Design the cover for one half of a cart's end, which hides the running gear and lets an obstacle sensor look out. The same piece serves front and rear, so 120 are needed a year. Heights are from the floor and widths from the cart's centreline. The cover meets its neighbour at 0 and must hide the edge of a 3 mm side cover whose outer face is at 1,088 mm. The frame's bar ends at 312 mm; at least 45 mm must stay free above the floor. Tapped M8 holes wait at 18, 575 and 1,060 mm, at heights of 84 and 298 mm.

The sensor stands on a 68 mm wide angle bracket, centred at 287 mm. The bracket's shelf passes inward with its underside at 154.5 mm, and its outside flange takes two M6 screws 42 mm apart at 136 mm. The sensor's top is at 191 mm. Expect knocks from feet and pallets.

One flat sheet does the job: S235, 3.04 mm thick, laser-cut and painted. It weighs about 7 kg, so one person can hold it while six M8 screws go in.

It reaches from 50 mm above the floor to 322 mm and so overlaps the frame's bar by 10 mm, which closes the joint. At the centreline it stands back 0.5 mm, to leave room for its neighbour.

The window is 80 × 44 mm with its sill at 152 mm. That passes the 68 mm shelf with 6 mm on each side, leaves 2.5 mm under it, and clears the top of the sensor by 5 mm. The upper corners have a radius of 12 mm. The lower ones have only 2 mm, because the shelf passes close to them.

Two 6.6 mm holes under the sill take the bracket's screws. The fixing holes are 9 mm for M8, which leaves 0.5 mm each way. Welded hangers can stray further than that, so they must be welded with a cover screwed to them as their gauge.

The model, in FreeCAD:

```python
"""Sensor skirt."""

import math

import FreeCAD as App
import Part
from FreeCAD import Vector

SKIRT_T = 3.04
CLEAR = {3: 3.4, 4: 4.5, 5: 5.5, 6: 6.6, 8: 9, 10: 11, 12: 13.5, 16: 17.5}  # clearance holes
DECK_W = 2200
OVERHANG = 15
GROUND = 50
HALF_W = DECK_W / 2 - OVERHANG
SIDES = (-1, 1)  # the two ways from a middle
SKIRT_TOP, SCREW_Z = 322, (84, 298)
HANGER_HOLE = 25
SEAM_HOLE = 18
CORNER_X = HALF_W - HANGER_HOLE
END_SCREWS = {-1: (-CORNER_X, -495, -SEAM_HOLE), 1: (SEAM_HOLE, 575, CORNER_X)}  # columns of the neighbour's screws, and of this cover's
SEAM_GAP = 0.5  # each sheet stands back so far from a seam
WINDOW_R = 12
SENSOR_WINDOW = (287, 80, 44)
SILL, SILL_R = 152, 2  # the window's lower edge, and the radius of its corners
SENSOR_BRACKET = (68, 60, 42)
BRACKET_SCREW_Z = 136


def span(a0, a1, b0, b1, r, top_r):
    """A plate between two pairs of coordinates, with its lower and upper corners rounded."""
    corners = (
        (a1 - r, b0 + r, r, 270),
        (a1 - top_r, b1 - top_r, top_r, 0),
        (a0 + top_r, b1 - top_r, top_r, 90),
        (a0 + r, b0 + r, r, 180),
    )
    arcs = []
    for x, y, radius, start in corners:
        angles = [math.radians(start + turn) for turn in (0, 45, 90)]
        arcs.append([Vector(x + radius * math.cos(a), y + radius * math.sin(a), 0) for a in angles])
    edges = []
    for i, arc in enumerate(arcs):
        edges.append(Part.Arc(*arc).toShape())
        edges.append(Part.LineSegment(arc[2], arcs[(i + 1) % 4][0]).toShape())
    return Part.Face(Part.Wire(edges)).extrude(Vector(0, 0, SKIRT_T))


def circles(d, spots):
    return [Part.makeCylinder(d / 2, SKIRT_T, Vector(x, y, 0)) for x, y in spots]


def grid(middle, between):
    """Two or four spots round a middle."""
    return sorted({(middle[0] + s * between[0] / 2, middle[1] + t * between[1] / 2) for s in SIDES for t in SIDES})


def window(middle, w, h):
    return span(middle - w / 2, middle + w / 2, SILL, SILL + h, SILL_R, WINDOW_R)


def screw_holes(columns):
    return circles(CLEAR[8], [(a, z) for a in columns for z in SCREW_Z])


side = 1
opening = SENSOR_WINDOW
bracket = SENSOR_BRACKET

skirt = span(*sorted((side * SEAM_GAP, side * (HALF_W + SKIRT_T))), GROUND, SKIRT_TOP, 2, 2)
skirt = skirt.cut(window(*opening))
for hole in screw_holes(END_SCREWS[side]):
    skirt = skirt.cut(hole)
for hole in circles(CLEAR[6], grid((opening[0], BRACKET_SCREW_Z), (bracket[2], 0))):
    skirt = skirt.cut(hole)

result = skirt
Part.show(result)
```
